- Guides the sliding rod of a vacuum capacitor's moving electrode, and stops it at both ends of a 24 mm stroke.
- Datum: inner face of the cup's floor, positive outward. The floor is 2 mm thick with a 30 mm hole.
- Rod: stainless steel, ground to 15.98 mm.
- Stops: the electrode plate at −65 mm, pressing with up to 5.2 kN; a 20 mm flange on the rod's nut at −15 mm, with up to 2.2 kN.
- Drive housing: 30 mm centring bore from 2 to 5.5 mm, M27 × 1.5 thread from there; its bush begins at 18 mm.
- A bellows of 44 mm bore surrounds the part. It starts at the datum, is 65 to 89 mm long, and tends to bow under the air inside it.
- That air must pass in and out through the part.
- Oiled; 1,000 a year.

Phosphor bronze runs well against a stainless rod and can be brazed into the cup. The part is turned, and its bore honed after brazing to 16 mm, which leaves 0.02 mm of play over a length of 50 mm.

The inner end, at −65 mm, is the plate's stop. It meets the plate on a ring of about 300 mm², which sees 17 MPa at 5.2 kN. From the other end a 21 mm counterbore goes down to −15 mm, where the nut's flange lands.

A 43 mm steady from −55 to −28 mm stands 0.5 mm inside the folds. The middle of the bellows lies between −44.5 and −32.5 mm through the stroke, so the steady always backs it.

A 36 mm flange seats under the floor, and a 29.95 mm pilot centres both cup and housing. The M27 nose has a 24.8 mm relief for the threading tool. That leaves 137 mm², or 16 MPa at 2.2 kN. A 2 mm side hole lets the bellows breathe.

CAD program (build123d, mm):

```python
"""Guide. Its zero is the inner face of the cup's floor, positive outward.

A name that ends in _Z is a place from the face of the capacitor's fixed terminal, where that floor is at FLOOR_Z.
"""

from build123d import *

FIT = 0.05  # comes off the shaft in braze joints and sliding fits
CHAMFER = 0.5
STROKE, TO_FULL_MESH = 24, 2  # from 22 of overlap to 2 apart, at 43 pF a millimetre
PLATE_Z = 57
PLATE_L = 8
CUFF_L = 1  # a recess in plate and cup centres each cuff, and laps it on face and rim
CUP_Z = 153
CUP_WALL = 3
VENT_D = 2
GUIDE_VENT_Z = 144.5
GUIDE_D, GUIDE_FLANGE_D, GUIDE_FLANGE_L = 27, 36, 3
STEADY_Z, STEADY_L, STEADY_D, STEADY_R = 96, 27, 43, 2  # 0.5 inside the middle folds: it keeps them on the axis and takes their heat
PILOT_D, PILOT_L = 30, 3  # centres the guide in the cup, and the housing on the guide
NOSE_D = 27
NOSE_L = 15
NOSE_RELIEF_D = 24.8
NOSE_RELIEF_L = 2.5
STOP_Z, STOP_BORE = 136, 21  # the nut's flange lands here at full mesh
ROD_D = 16
FLOOR_T = CUP_WALL - CUFF_L
FLOOR_Z = CUP_Z - FLOOR_T
BELLOWS_Z = PLATE_Z + PLATE_L - CUFF_L
BELLOWS_L = FLOOR_Z - BELLOWS_Z
TRAVEL = (-TO_FULL_MESH, STROKE - TO_FULL_MESH)
GUIDE_L = BELLOWS_L - TRAVEL[1]  # its inner end stops the plate at least capacitance


def half_section(*corners):
    """The sketch of a round piece, from corners (diameter, z) or (diameter, z, fillet radius)."""
    with BuildSketch(Plane.XZ) as sketch:
        Polygon(*[(d / 2, z) for d, z, *_ in corners], align=None)
        for d, z, *radius in corners:
            if radius:
                fillet(sketch.vertices().sort_by_distance((d / 2, z))[0], radius[0])
    return sketch.sketch


def rim(piece, z):
    """The largest round edge of a piece at that height."""
    return piece.edges().filter_by(GeomType.CIRCLE).filter_by_position(Axis.Z, z - 0.01, z + 0.01).sort_by(SortBy.RADIUS)[-1]


def radial(angle, radius, z):
    """A plane that looks outward from the axis."""
    return Plane(Rot(Z=angle) * Location((radius, 0, z), (0, 90, 0)))


steady, land, end = STEADY_Z - FLOOR_Z, FLOOR_T + PILOT_L, FLOOR_T + NOSE_L
body = half_section((0, -GUIDE_L), (GUIDE_D, -GUIDE_L, CHAMFER), (GUIDE_D, steady, CHAMFER), (STEADY_D, steady, STEADY_R),
                    (STEADY_D, steady + STEADY_L, STEADY_R), (GUIDE_D, steady + STEADY_L), (GUIDE_D, -GUIDE_FLANGE_L),
                    (GUIDE_FLANGE_D, -GUIDE_FLANGE_L), (GUIDE_FLANGE_D, 0), (PILOT_D - FIT, 0), (PILOT_D - FIT, land),
                    (NOSE_RELIEF_D, land), (NOSE_RELIEF_D, land + NOSE_RELIEF_L), (NOSE_D, land + NOSE_RELIEF_L), (NOSE_D, end), (0, end))
with BuildPart() as guide:
    revolve(body, Axis.Z)
    chamfer(rim(guide, end), 2 * CHAMFER)
    chamfer(rim(guide, land), CHAMFER)
    with Locations((0, 0, end)):
        CounterBoreHole(ROD_D / 2, STOP_BORE / 2, CUP_Z + NOSE_L - STOP_Z)
    with Locations(radial(90, GUIDE_D / 2, GUIDE_VENT_Z - FLOOR_Z)):
        Hole(VENT_D / 2, GUIDE_D / 2)

result = guide.part
```
